Needed: a holder for an inductive sensor that looks up at the underside of a steel disc and reports that it is in place. One machine has three such places; the bracket must suit them all.

Datum: the sensor's vertical axis and the deck's surface.

- Disc's underside: 240 mm up. Sensor: M12 × 1 with a lock nut, range 2 mm, face at 239 mm and adjustable.
- Deck: two M6 threads 20 mm apart, on a line 73 mm from the axis, tightened from above.
- At one place a block 40 mm high stands under the sensor, and reaches 35 mm past its axis toward the screws. On the sensor's far side a turning arbor begins 30 mm from the axis.
- Load: only sensor and lead. Dry steel chips fall around it.
- 36 a year.

The sensor has to sit over ground that is already occupied, so the bracket stands outside the block and reaches in over it. That makes a Z: a foot pointing away from the sensor, an upright, and an arm pointing toward it. With the foot outside, no part of the bracket hangs over its two screws.

It is one strip of S235, 40 mm wide and 5 mm thick, laser-cut and bent twice. The upright clears the block by 7.5 mm. The arm ends 16 mm past the sensor's axis, 14 mm short of the arbor.

Two bends 225 mm apart won't hold the height to a few tenths, and the gap to the disc is only 1 mm. So the sensor screws into the arm, where one turn moves it 1 mm, and its nut locks it from below. The 5 mm sheet gives that fine thread five turns. The arm's top is 10 mm under the disc.

Powder coating protects it. The M12 × 1 thread is plugged meanwhile, as some 0.06 mm of powder on its flanks would keep the sensor out.

The model, in build123d:

```python
"""Seat sensor bracket. Holds a sensor under the disc's rim, which sees the disc only when it is in place.

z = 0 is the deck's surface. The origin lies on the arbor's axis, so the sensor's axis stands at x = 0, y = -105.
"""

from collections import namedtuple
from build123d import *

DECK = 820  # top of the deck above the floor
LINE_Z = 1060
CORRECTION_R = 105  # from the arbor's axis to the sensor's
Z = Vector(0, 0, 1)
CUT = Mode.SUBTRACT
Chamfer = namedtuple("Chamfer", "size")
BOTH = (-1, 1)
CLEAR = {3: 3.4, 4: 4.5, 5: 5.5, 6: 6.6, 8: 9, 10: 11, 12: 13.5, 16: 17.5}


def at(origin, z=Z, x=None):
    """The place whose z axis, and if it matters x axis, point as given."""
    return Location(Plane(origin, x_dir=x, z_dir=z))


def span(size):
    """From and to; a single number is a width about zero."""
    return sorted(size) if isinstance(size, tuple) else (-size / 2, size / 2)


def grid(xs, ys, zs):
    """Points at every combination; each of the three is a number or several."""
    xs, ys, zs = (v if isinstance(v, (tuple, list)) else (v,) for v in (xs, ys, zs))
    return [(x, y, z) for x in xs for y in ys for z in zs]


def pair(apart, middle=0):
    return (middle - apart / 2, middle + apart / 2)


def rods(d, starts, way, length, mode=Mode.ADD):
    with Locations(*[at(start, way) for start in starts]):
        Cylinder(d / 2, length, align=(Align.CENTER, Align.CENTER, Align.MIN), mode=mode)


def drill(d, starts, way, depth):
    rods(d, starts, way, depth, CUT)


def outline(*corners):
    """A sketch through corners (u, v), (u, v, radius) or (u, v, chamfer)."""
    with BuildSketch() as sketch:
        Polygon(*[corner[:2] for corner in corners], align=None)
        for u, v, edge in (corner for corner in corners if len(corner) == 3):
            vertex = sketch.vertices().sort_by_distance((u, v, 0))[0]
            if isinstance(edge, Chamfer):
                chamfer(vertex, edge.size)
            else:
                fillet(vertex, edge)
    return sketch.sketch


def bent(t, *line):
    """The section of sheet t thick along a middle line; the inside radius is t, from 6 mm 1.5 t."""
    points, inside = [Vector(*p) for p in line], t if t < 6 else 1.5 * t
    normals = [Z.cross(b - a).normalized() for a, b in zip(points, points[1:])]
    sides = []
    for side in BOTH:
        corners = []
        for point, before, after in zip(points, normals[:1] + normals, normals + normals[-1:]):
            corner = point + (before + after) * (side * t / 2 / (1 + before.dot(after)))
            turn = before.cross(after).Z
            corners.append((corner.X, corner.Y) if abs(turn) < 1e-6 else (corner.X, corner.Y, inside + t * (turn * side < 0)))
        sides.append(corners)
    return outline(*sides[0], *reversed(sides[1]))


def prism(plane, sketch, along, mode=Mode.ADD):
    """Extrudes a sketch on Plane.XY, XZ or YZ between two values of the third coordinate."""
    start, end = span(along)
    way = Vector(*(abs(c) for c in plane.z_dir))
    extrude(Pos(way * start) * (plane * sketch), amount=end - start, dir=way, mode=mode)


UPPER_PLATE = (240, 280, 40)
SEAT_Z = LINE_Z - DECK
SEAT_SENSOR, SEAT_BRACKET_T, SEAT_BRACKET_SCREWS = (0, -CORRECTION_R, SEAT_Z - 1), 5, grid(pair(20), -178, 0)

t, top, web = SEAT_BRACKET_T, SEAT_SENSOR[2] - 14 + SEAT_BRACKET_T / 2, -UPPER_PLATE[1] / 2 - 10
with BuildPart() as bracket:
    prism(Plane.YZ, bent(t, (web - 42, t / 2), (web, t / 2), (web, top), (SEAT_SENSOR[1] + 16, top)), 40)
    drill(12, [SEAT_SENSOR], -Z, 20)  # M12 x 1
    drill(CLEAR[6], SEAT_BRACKET_SCREWS, Z, t)

result = bracket.part
```
